- 50,000 a year, one in each mini servo: it makes a potentiometer's shaft turn with the steel output gear, so that the controller knows the angle.
- Datum: the common axis, with z = 0 at the mouth of the gear's blind bore, which faces down.
- Gear: bore Ø4.0, 2 deep; a notch at its mouth, 1.7 wide and 0.9 high, reaches out to radius 2.65.
- Shaft: Ø2 with one flat, 1.5 across, entering from below up to z = 1.7. At mid travel its flat faces the notch.
- Only the potentiometer's friction loads it, but any looseness between gear and shaft becomes an error of position.
- It must go in one way only, and the shaft has to find it blind.
- An open ball bearing lies right below, so nothing may be scraped off during fitting.

Looseness is the problem here, not strength. A moulded plastic insert can be tight on both the gear and the shaft without close sizes on either, and acetal is springy and slides well.

The body is 4.04 mm across, 0.04 mm over the gear's bore, and pressed in. A lug 1.6 mm wide enters the notch and allows only one position.

The D-shaped hole has 0.1 mm of room round the shaft, but its flat lies right at the shaft's flat. Opposite, one crush rib reaches 0.04 mm into the shaft's place and pushes it onto that flat, which removes the play. A cone at the mouth, Ø2.6, leads the shaft in.

The mould's gate leaves a small stub. I put it on the lug's end, which I cut flat 0.5 mm short of the notch's end. The stub then has room and isn't sheared off over the bearing.

So cut to suit a notch that ends 2.65 mm from the axis, the lug would stand only 0.13 mm out of the body at its middle and 0.25 mm at its corners. The body needs a firm push anyway, and with the coupler turned wrongly that push could shave so short a lug and force it in. So the lug reaches 2.45 mm from the axis and stands out 0.43 mm at its middle. Turned wrongly, it lands on the gear's face and leaves the coupler 0.8 mm proud, which is easily seen.

I ask the gear's designer to take the notch 0.3 mm further out to match, to 2.95 mm from the axis (KEY_R 2.1 for both parts). The stub then keeps its 0.5 mm. This must be settled before the coupler is made: the notch's end is round, and in one that ends at 2.65 mm the lug's corners would foul it by 0.12 mm, so the lug couldn't enter without being scraped.

CAD program (CadQuery, mm):

```python
"""Potentiometer coupler."""

import cadquery as cq

LEAD_IN = 0.3
CRUSH = 0.04
CRUSH_R = 0.4
COUPLER_D, COUPLER_L, COUPLER_PRESS = 4, 2, 0.04  # a plastic insert drives the potentiometer
KEY_W, KEY_R, KEY_H, KEY_PLAY = 1.6, 2.1, 0.8, 0.1  # its lug, which enters the gear's notch; the notch is to reach 2.95 from the axis
GATE_ROOM = 0.5  # the lug ends in a flat, this far short of its notch's end, for the gate's vestige
KEY_END = KEY_R + (KEY_W + KEY_PLAY) / 2 - GATE_ROOM
POT_SHAFT_D = 2
POT_FLAT = 1.5
POT_PLAY = 0.1


def coupler_hole():
    """A D with room round the potentiometer's shaft except at the flat; one crush rib pushes the shaft onto that flat."""
    flat = cq.Workplane("XY", origin=(POT_FLAT - POT_SHAFT_D / 2, 0, 0)).box(
        POT_SHAFT_D, 2 * POT_SHAFT_D, COUPLER_L, centered=(False, True, False)
    )
    rib = cq.Workplane("XY").center(CRUSH - CRUSH_R - POT_SHAFT_D / 2, 0).circle(CRUSH_R).extrude(COUPLER_L)
    lead_in = cq.Solid.makeCone(POT_SHAFT_D / 2 + LEAD_IN, POT_SHAFT_D / 2 - 2 * LEAD_IN, 2 * LEAD_IN)
    return (
        cq.Workplane("XY")
        .circle(POT_SHAFT_D / 2 + POT_PLAY)
        .extrude(COUPLER_L)
        .cut(flat)
        .cut(rib)
        .union(cq.Workplane(obj=lead_in))
    )


key = (
    cq.Workplane("XY")
    .center(KEY_R / 2, 0)
    .slot2D(KEY_R + KEY_W, KEY_W)
    .extrude(KEY_H)
    .intersect(cq.Workplane("XY").box(KEY_END, KEY_W, KEY_H, centered=(False, True, False)))
)

result = (
    cq.Workplane("XY")
    .circle((COUPLER_D + COUPLER_PRESS) / 2)
    .extrude(COUPLER_L)
    .faces(">Z")
    .edges()
    .chamfer(LEAD_IN)
    .union(key)
    .cut(coupler_hole())
)
```
